A robot's process hose is kept taut by a small carriage that two springs push back along two rods. Please design the carriage body.

The datum is the point midway between the rods, with x along them and z up. The rods are 15.875 mm in diameter, at y = ±24. Dry-running plain bushes, 19 mm outside and 25 mm long, are to be pressed into the body. The springs, 24 mm outside, sit round the rods and press on one end face. A hose clamp stands on top, on a foot 100 x 36 mm with two M8 screws 76 mm apart along x, and holds the hose 110 mm above its foot. A rail lies 15.9 mm below the rods' centres.

Travel is 350 mm, many times an hour, in coolant mist. Together the springs push with 60 N at rest and 240 N at full travel. 300 a year are needed.

The hose pulls well above the rods, so the carriage tips and may jam. That sets its length. With the pull 124 mm above the rods and the bushes' centres 75 mm apart, friction at a coefficient of 0.2 takes 2 x 0.2 x 124 / 75 = 66% of the pull, so it still slides. Only the other 34% presses the springs, so at full travel the hose pulls with 240 / 0.34 = 706 N, which it and its clamp must bear. On the way back friction works against the springs, and their 60 N at rest leave 60 / 1.66 = 36 N to keep the hose taut. A body half as long would bring the centres to 25 mm, and it would lock. I make it 100 mm long, which also matches the clamp's foot.

The rest is a plain block, 76.2 x 28.6 mm, sawn from stock aluminium flat bar and drilled in a jig. It clears the rail by 1.6 mm.

Two 19 mm holes are reamed right through, so the bushes at both ends of a rod line up. About 4.8 mm of metal remains above and below them. The clamp's two M8 threads are 16 mm deep and lie on the centre line, between the bores. The alloy stands up to the mist without a coating.

The model, in CadQuery:

```python
"""Carriage."""

import cadquery as cq

PITCH = {3: 0.5, 4: 0.7, 5: 0.8, 6: 1, 8: 1.25, 10: 1.5, 12: 1.75, 16: 2, 20: 2.5}
CLAMP_SCREWS = 76
CARRIAGE = (100, 76.2, 28.575)
GUIDE_ROD_Y = 24
GUIDE_BUSH = (19, 15.95, 25)


def tap_drill(d):
    return round(d - PITCH[d] + 0.01, 1)


def hole_cut(d, depth):
    """One hole. A blind thread has three pitches of tap drill and the drill's point under it."""
    r = d / 2
    core, deep = tap_drill(d) / 2, depth + 3 * PITCH[d]
    return (
        cq.Workplane("XZ")
        .polyline([(0, 1), (r, 1), (r, -depth), (core, -depth), (core, -deep), (0, -deep - 0.6 * core)])
        .close()
        .revolve(360, (0, 0), (0, 1))
    )


block = (
    cq.Workplane("XY")
    .box(*CARRIAGE)
    .faces(">X")
    .workplane(origin=(0, 0, 0))
    .pushPoints([(-GUIDE_ROD_Y, 0), (GUIDE_ROD_Y, 0)])
    .hole(GUIDE_BUSH[0])
)

screw = hole_cut(8, 16)
for s in (-1, 1):
    block = block.cut(screw.translate((s * CLAMP_SCREWS / 2, 0, CARRIAGE[2] / 2)))

result = block
```
